In a direct-driven vane vacuum pump, this rotor turns in the first chamber and drives the second stage. Distances run toward the motor from the chamber's rear face, in mm.

- Chamber: 54 long, 60 bore, centred 6 below the shaft. The rotor nearly touches its top. End play is 0.06.
- Two opposed vanes, 5.94 thick and 28 high, with springs between them.
- Plain bearings, 20 bore: −13.5 to −1.5 and 55.5 to 75.5.
- Second rotor: a tongue 5.94 thick, square to the vanes, reaches −14.5.
- Lip seal for a 17 shaft: 77.5 to 84.5, pushed on from the motor end.
- Coupling hub: 14 bore, stopped at 86, 24 long up to its jaws, key 5 × 5 × 16.
- Torque: 2.5 N·m at 1,400 rpm, 6.3 N·m at the start.
- Atmosphere on one side: 262 N.
- Oil to 80 °C.
- 5,000 a year.

Vanes, bearings and a seal lip all rub on this part, so it is 42CrMo4, turned, milled and broached, then nitrided and ground.

The drum is 60 − 12 − 0.03 = 47.97 mm across, which brings it within a film of oil of the chamber's top. It is 53.94 mm long for the end play. One 6 mm slot runs through the whole diameter, so both vanes share it and the springs can push them apart. A milling cutter leaves its ends round, but the vanes' ends are square, so the ends are broached square after milling, with corner radii of 0.2 mm at most. The journals at each end hold the two halves of the drum together.

The journals are 19.98 mm. The shorter bearing lies nearer the drum's middle and takes 262 × 37.25 / 71.75 = 136 N, which is 136 / (20 × 12) = 0.57 MPa. Beyond them the shaft steps to 17 mm for the seal, ending in a 20° cone down to 14.8 mm that spreads the lip as it is pushed on.

At the keyway an 11 mm core remains in the 14 mm end. The start gives it 16 × 6,300 / (π × 11³) = 24 MPa. A 6 mm fork at the rear takes the tongue.

The part in build123d (millimetres):

```python
"""First rotor. z = 0 is the chamber's rear face; values named _X run from a plane 68 mm nearer the motor."""

from math import radians, tan
from build123d import *

BORE, OFFSET, SEAL_GAP = 60, 6, 0.015
ROTOR_D = BORE - 2 * OFFSET - 2 * SEAL_GAP
PLATE_T = 14
FIRST_L = 54
JOURNAL = 20
JOURNAL_PLAY = 0.02
FIRST_END_PLAY = 0.06
SEAL_ID = 17
SEAL_CONE = 3
CONE_ANGLE = 20
SHAFT_D = 14
KEY_W = 5
KEY_L = 16
KEY_DEPTH = 3
JOURNAL_END_X, SHAFT_END_X, KEY_X = 6, 41, 30
FORK_L = 18.5
FORK_W = 6
TONGUE_L = 4.5
SLOT_RUNOUT = 0.2
VANE_T = 6
HUB_X = 18
FIRST_X = -PLATE_T - FIRST_L
UP = (Align.CENTER, Align.CENTER, Align.MIN)


def turned(*profile):
    """A profile of (radius, z) revolved about z."""
    with BuildPart() as body:
        with BuildSketch(Plane.XZ):
            Polygon(*profile, align=None)
        revolve(axis=Axis.Z)
    return body.part


def rotor_profile(length, play, tail, *steps):
    """(radius, z) from the tail journal over the drum to the steps of the driven end, each a (diameter, end, lead-in)."""
    r = (JOURNAL - JOURNAL_PLAY) / 2
    points = [(r - 0.5, -tail), (r, 0.5 - tail), (r, play / 2), (ROTOR_D / 2, play / 2), (ROTOR_D / 2, length - play / 2)]
    for d, end, cone in steps:
        points += [(d / 2, points[-1][1]), (d / 2, end - cone), (d / 2 - cone * tan(radians(CONE_ANGLE)), end)]
    return points


FIRST_ROTOR = rotor_profile(FIRST_L, FIRST_END_PLAY, FORK_L, (JOURNAL - JOURNAL_PLAY, JOURNAL_END_X - FIRST_X, 1),
                            (SEAL_ID, HUB_X - FIRST_X, SEAL_CONE), (SHAFT_D, SHAFT_END_X - FIRST_X, 1))  # the shaft's end is j6


def rotor(length, profile):
    with BuildPart() as body:
        add(turned((0, profile[0][1]), *profile, (0, profile[-1][1])))
        with Locations((0, 0, length / 2)):
            Box(BORE, VANE_T, length + 2 * SLOT_RUNOUT, mode=Mode.SUBTRACT)  # one slot takes both vanes
    return body.part


with BuildPart() as body:
    add(rotor(FIRST_L, FIRST_ROTOR))
    with Locations((0, 0, -FORK_L)):
        Box(FORK_W, BORE, TONGUE_L, align=UP, mode=Mode.SUBTRACT)  # fork that drives the second rotor
    with BuildSketch(Plane.YZ.offset(SHAFT_D / 2 - KEY_DEPTH)), Locations((0, KEY_X - FIRST_X)):
        SlotOverall(KEY_L, KEY_W, rotation=90)
    extrude(amount=KEY_W, mode=Mode.SUBTRACT)

result = body.part
```
